Needed: the cover of a water-cooled plate, 1,500 a year. Thermoelectric modules sit on its outside and two hose spigots enter through it.

- Grooved plate: 6061 aluminium, x = −27 to 73, y = ±110 mm from the centre of the module column. The joint is brazed.
- Its channel is 8 mm wide, with a pocket at x = 44 to 66, y = 92 to 106. Water at up to 1.5 bar.
- Modules: 40 × 40 mm at x = 0, y = ±29 and ±87. They press with 1.1 MPa. Their seat is milled flat after brazing, with the spigots already in place.
- Spigots: 8.5 mm shank and 12 mm collar, at (62, ±102), brazed in the same run.
- Warm M4 screws pass at x = 33, y = 0 and ±58, and must not touch.
- Heat has to cross it easily.

Brazing to 6061 and passing heat both point to the same alloy, laser-cut from 3 mm sheet to the plate's 100 × 220 mm outline.

The seat is skimmed by 0.5 mm after brazing, which leaves 2.5 mm over the channel. The modules load it harder than the water: over the 8 mm channel it sees about 0.5 × 1.1 × (8/2.5)² = 5.6 MPa, so strength doesn't ask for more metal, and more would only slow the heat.

The skim stops at x = 50. The spigots' collars begin at x = 56, so the cutter passes them with 6 mm to spare, and a strip at the full 3 mm stays to hold the shanks.

The two ports are drilled to 8.6 mm: 0.05 mm all round the shank, a gap that braze fills by itself. A laser-cut edge would be too uneven for that. Three 7 mm holes leave 1.5 mm of air round the screws.

CAD program (OpenSCAD, mm):

```openscad
// Plate lid.

$fn = 96;

BOTH = [-1, 1];
LID_T = 2.5;
SKIM = 0.5;
PLATE_H = 220;
PLATE_Y = [-27, 73];
SEAT_END = 50;
CHANNEL_PITCH = 12;
PASSES = 18;
PORT_Y = 62;
MODULE_PITCH = 58;
TIE_Y = 33;
TIE_CLEAR = 7;
PORT_Z = CHANNEL_PITCH * (PASSES - 1) / 2;
TIE_ROWS = [for (k = [1:3]) MODULE_PITCH * (k - 2)];
STEM_D = 8.5;
LID_PORTS = [for (s = BOTH) [PORT_Y, s * PORT_Z]];
BRAZE_HOLE = STEM_D + 0.1;
eps = 0.01;

// A box between limits.
module block(x, y, z) {
    translate([x[0], y[0], z[0]])
        cube([x[1] - x[0], y[1] - y[0], z[1] - z[0]]);
}

module holes(places, d, depth) {
    for (p = places)
        translate([p[0], p[1], -eps])
            cylinder(d = d, h = depth + 2 * eps);
}

module plate_blank(thickness) {
    difference() {
        block(PLATE_Y, [-PLATE_H / 2, PLATE_H / 2], [0, thickness]);
        holes([for (z = TIE_ROWS) [TIE_Y, z]], TIE_CLEAR, thickness);
    }
}

module lid() {
    difference() {
        plate_blank(LID_T + SKIM);
        holes(LID_PORTS, BRAZE_HOLE, LID_T + SKIM);
        block([PLATE_Y[0] - eps, SEAT_END], [-PLATE_H, PLATE_H], [LID_T, LID_T + SKIM + eps]);
    }
}

lid();
```
